A robot's battery pack stands on a flat steel base plate and must not slide forwards or backwards. It measures 194 mm across the robot, 90 mm front to back and 80 mm high, and weighs 2.4 kg. A shelf above already holds it down and keeps it from moving sideways.

Design the piece that blocks one long side; a second one, turned round, blocks the other. The plate has two tapped M4 holes for each, 70 mm apart and 12.5 mm from the pack's face. In a van the pack may push with three times its weight, about 71 N. It has a soft plastic wrap, so nothing sharp may bear on it. The bay is dry, and 4,000 pieces are needed a year.

A plain angle does this job. I cut it from 1.5 mm galvanised sheet and fold it once; the zinc is enough in a dry bay, and tumbling takes the burrs off before it meets the wrap.

The upright is 100 mm long and 25 mm high, so it bears on a broad strip of the pack. If all 71 N acted at its top edge, the bend would see about 71 × 23.5 = 1,670 N mm. Over 100 mm of 1.5 mm sheet that is 45 MPa, which the steel carries easily.

The foot reaches 20 mm back, with two 4.5 mm holes 12 mm behind the bearing face. That leaves 0.5 mm between stop and pack, so a pack slightly over size still drops in. The screw heads clear the bend by several millimetres.

The model, in build123d:

```python
"""Battery stop. Its upright bears at y = 0, and its foot points to -y."""

from build123d import *

SHEET_T = 1.5
BATTERY_STOP, BATTERY_STOP_PITCH = (100, 20, 25), 70
CLEAR = {3: 3.4, 4: 4.5, 5: 5.5, 6: 6.6}  # ISO 273 medium
CUT = Mode.SUBTRACT


def outline(*corners):
    """A closed sketch through corners (u, v), or (u, v, fillet radius)."""
    with BuildSketch() as sketch:
        with BuildLine():
            Polyline(*[c[:2] for c in corners], close=True)
        make_face()
        for corner in corners:
            if len(corner) > 2:
                fillet(sketch.vertices().sort_by_distance((*corner[:2], 0))[0], corner[2])
    return sketch.sketch


def folded(path, thickness):
    """The section of a sheet bent square, with an inside radius of its thickness, along a path that is its middle line."""
    ways = [(Vector(*b) - Vector(*a)).normalized() for a, b in zip(path, path[1:])]
    sides = []
    for side in (1, -1):
        across = [Vector(-w.Y, w.X) * (side * thickness / 2) for w in ways]
        corners = [tuple(Vector(*path[0]) + across[0])[:2]]
        for k in range(1, len(ways)):
            inside = ways[k - 1].cross(ways[k]).Z * side > 0
            corners.append((*tuple(Vector(*path[k]) + across[k - 1] + across[k])[:2], thickness * (1 if inside else 2)))
        sides.append(corners + [tuple(Vector(*path[-1]) + across[-1])[:2]])
    return outline(*sides[0], *sides[1][::-1])


length, foot, height = BATTERY_STOP
with BuildPart() as stop:
    with BuildSketch(Plane.YZ):
        add(folded([(-foot, SHEET_T / 2), (-SHEET_T / 2, SHEET_T / 2), (-SHEET_T / 2, height)], SHEET_T))
    extrude(amount=length / 2, both=True)
    with Locations((-BATTERY_STOP_PITCH / 2, -12), (BATTERY_STOP_PITCH / 2, -12)):
        Cylinder(CLEAR[4] / 2, 6, mode=CUT)

result = stop.part
```
